This is the fixed half of the joint at which a drone's arm folds 90° down by hand. Take the joint plane and the arm tube's axis as datums. A carbon tube, 30 mm outside, comes in from the body's side, with a 3.1 mm hole in its left and right walls, 30 mm from the joint plane. The moving half has a knuckle 17.9 mm wide and 5 mm in radius, on a 5 mm pin in the joint plane, 24 mm below the axis. It also has a flat foot, 5.5 mm below the pin, which comes to rest on this half at 90°. Its latch tongue, 12 mm wide, enters 19 mm deep, between 6 and 17.2 mm above the axis. A latch block 36 mm wide and 11 mm deep sits on this half flush with the joint plane, from 17.5 to 29 mm above the axis, with M3 threads 23 mm up and 13 mm to either side. A 10.5 mm bundle of leads passes through and bends with the fold. Thrust presses the faces together with 36 N m; a leaning hand opens them with 30 N m. Rain and grit get in. We need 1,200 a year.

Thrust closes this joint, so what it needs most is a broad, flat face well above the pivot. The block is 36 mm wide, with a flange 14 mm thick. Its face runs up to 17.5 mm above the axis, and the latch block carries it on to 29 mm. It is milled from 6061, which suits 1,200 a year without a casting tool.

The tube enters 39 mm. A sawn slit and two M3 screws pinch it, and a cross screw from each side keeps it from turning or pulling out. The lug under the socket thins to a rib toward the flange to save weight.

An 18 mm fork takes the 17.9 mm knuckle, so the pin is held on both sides, and the fork's floor is the stop when folded. The tongue has a pocket 17.4 mm wide, with a lower throat through which its tip runs on into the tube. The leads pass through a 19 mm hole whose lip is rounded to 3 mm, so that the fold does not cut them.

The model, in build123d:

```python
"""Inner hinge."""

import math
from build123d import *

CLEAR_M3 = 3.2
SPOT_D = 6
LEAD_IN, SMALL_LEAD_IN = 0.5, 0.3
TUBE_D = 30
TUBE_BORE = TUBE_D + 0.05
BLOCK_W, BLOCK_TOP, BLOCK_FOOT = 36, 29, -29.5
FLANGE_IN = 14
FLANGE_OUT = 7.5
SOCKET_IN = 53
STOP_IN = 14
SOCKET_D, PASSAGE_D, BLEND_R, WAIST_R = 35, 19, 6.2, 4.2
FLARE_R = 3
LUG_W, LUG_Z, LUG_L, RIB_Z, PINCH_Z, PINCH_AT = 11, -25, 23, -18.3, -21.3, (6, 17)
SLIT, SAW_D, SLIT_L, SLIT_Z = 1.5, 40, 17, -32
CROSS_IN = 30
CROSS_SEAT = BLOCK_W / 2
CROSS_FLAT = 7
CROSS_FLANK = 28
PIVOT_Z = -24
PIVOT_D = 5
KNUCKLE_R = 5
KNUCKLE_W = 18
RELIEF_X = 5.5
FORK_Z = -13.5
STOP_LAND = 2.5  # folded, each half's foot lies on the other half over this width
LEDGE_Z = 17.5
LOCK_L = 11
LOCK_SCREW_Y = 13
LOCK_SCREW_Z = 23
MOUTH_W, MOUTH_DEPTH, MOUTH_Z, THROAT_Z = 17.4, 12.8, (5.5, 21), (5.5, 13.2)  # the tongue's tip goes on through the throat
X = Vector(1, 0, 0)
Y = Vector(0, 1, 0)


def polar(r, angle):
    return r * math.cos(math.radians(angle)), r * math.sin(math.radians(angle))


def hole(at, along, d, depth, lead_in=0.0):
    """A hole from a point along a direction, its mouth chamfered by lead_in."""
    mouth = Plane(at, z_dir=along)
    add(Solid.make_cylinder(d / 2, depth, mouth), mode=Mode.SUBTRACT)
    if lead_in:
        add(Solid.make_cone(d / 2 + lead_in, d / 2 - 0.3, lead_in + 0.3, mouth), mode=Mode.SUBTRACT)


def block(xs, ys, zs, mode=Mode.ADD):
    """A block between two values on each axis."""
    add(Solid.make_box(*(abs(b - a) for a, b in (xs, ys, zs)), Plane([min(v) for v in (xs, ys, zs)])), mode=mode)


def span(size, middle=0.0):
    return middle - size / 2, middle + size / 2


def near(sketch, *spots):
    """The sketch's corners that lie nearest to these spots."""
    return [sketch.vertices().sort_by_distance((*spot, 0))[0] for spot in spots]


def hinge_half(s, flange, length, stop, cross):
    """Flange, knuckle and slit socket, on the side s of the joint face."""
    with BuildPart() as half:
        with BuildSketch(Plane.YZ.offset(s * flange)) as end:
            Circle(SOCKET_D / 2)
            flat = [polar(SOCKET_D / 2, -CROSS_FLANK), *((CROSS_SEAT, z) for z in span(CROSS_FLAT)), polar(SOCKET_D / 2, CROSS_FLANK)]
            Polygon(*flat, *((-y, -z) for y, z in flat), align=None)
            with Locations((0, LUG_Z / 2)):
                Rectangle(LUG_W, -LUG_Z)
            fillet(near(end, (-LUG_W / 2, -SOCKET_D / 2), (LUG_W / 2, -SOCKET_D / 2)), BLEND_R)
        extrude(amount=s * (length - flange))
        with BuildSketch(Plane.XZ) as waist:  # the lug thins to a rib toward the flange
            corners = [(s * flange, RIB_Z), (s * (length - LUG_L - 6), RIB_Z)]
            Polygon(*corners, (s * (length - LUG_L + 6), 2 * LUG_Z - RIB_Z), (s * flange, 2 * LUG_Z - RIB_Z), align=None)
            fillet(near(waist, *corners), WAIST_R)
        extrude(amount=BLOCK_W, both=True, mode=Mode.SUBTRACT)
        with BuildSketch(Plane.XZ) as side:
            Polygon((0, BLOCK_TOP), (s * flange, BLOCK_TOP), (s * flange, RIB_Z - WAIST_R), (s * FLANGE_OUT, BLOCK_FOOT), (0, BLOCK_FOOT), align=None)
            with Locations((0, PIVOT_Z)):
                Circle(KNUCKLE_R)
            with Locations((0, BLOCK_FOOT)):
                Rectangle(2 * (RELIEF_X - STOP_LAND), 2 * (PIVOT_Z - KNUCKLE_R - BLOCK_FOOT), mode=Mode.SUBTRACT)
            fillet(near(side, (0, PIVOT_Z + KNUCKLE_R)), 2.6)
            fillet(near(side, (s * FLANGE_OUT, BLOCK_FOOT)), 1.5)
        extrude(amount=BLOCK_W / 2, both=True)
        hole((s * length, 0, 0), -s * X, TUBE_BORE, length - stop, LEAD_IN)
        with BuildSketch():  # the way for the leads, and its rounded lip
            lip = PASSAGE_D / 2 + FLARE_R
            Polygon((0, 0), (0, lip), (s * FLARE_R, lip), (s * FLARE_R, PASSAGE_D / 2), (s * length, PASSAGE_D / 2), (s * length, 0), align=None)
            with Locations((s * FLARE_R, lip)):
                Circle(FLARE_R, mode=Mode.SUBTRACT)
        revolve(axis=Axis.X, mode=Mode.SUBTRACT)
        hole((0, BLOCK_W / 2, PIVOT_Z), -Y, PIVOT_D, BLOCK_W, SMALL_LEAD_IN)
        with BuildSketch(Plane.XZ):
            with Locations((s * length, SLIT_Z)):
                SlotCenterToCenter(2 * SLIT_L, SAW_D)
        extrude(amount=SLIT / 2, both=True, mode=Mode.SUBTRACT)
        for back in PINCH_AT:
            x = s * (length - back)
            hole((x, LUG_W / 2, PINCH_Z), Y, SPOT_D, BLOCK_W)
            hole((x, 0, PINCH_Z), Y, CLEAR_M3, BLOCK_W)
            hole((x, 0, PINCH_Z), -Y, 3, BLOCK_W)
        hole((s * cross, BLOCK_W, 0), -Y, 3, 2 * BLOCK_W)
    return half.part


with BuildPart() as hinge:
    add(hinge_half(-1, FLANGE_IN, SOCKET_IN, STOP_IN, CROSS_IN))
    with BuildSketch(Plane.YZ.offset(-RELIEF_X)):  # fork for the outer knuckle; its floor is the folded stop
        with Locations((0, FORK_Z - 15)):
            RectangleRounded(KNUCKLE_W, 30, 2.6)
    extrude(amount=3 * KNUCKLE_R, mode=Mode.SUBTRACT)
    block((-LOCK_L, 0), span(BLOCK_W), (LEDGE_Z, BLOCK_TOP), Mode.SUBTRACT)
    for (low, high), depth in ((MOUTH_Z, MOUTH_DEPTH), (THROAT_Z, STOP_IN)):
        with BuildSketch(Plane.YZ):
            with Locations((0, (low + high) / 2)):
                RectangleRounded(MOUTH_W, high - low, 2.6)
        extrude(amount=-depth, mode=Mode.SUBTRACT)
    for y in span(2 * LOCK_SCREW_Y):
        hole((0, y, LOCK_SCREW_Z), -X, CLEAR_M3, FLANGE_IN)

result = hinge.part
```
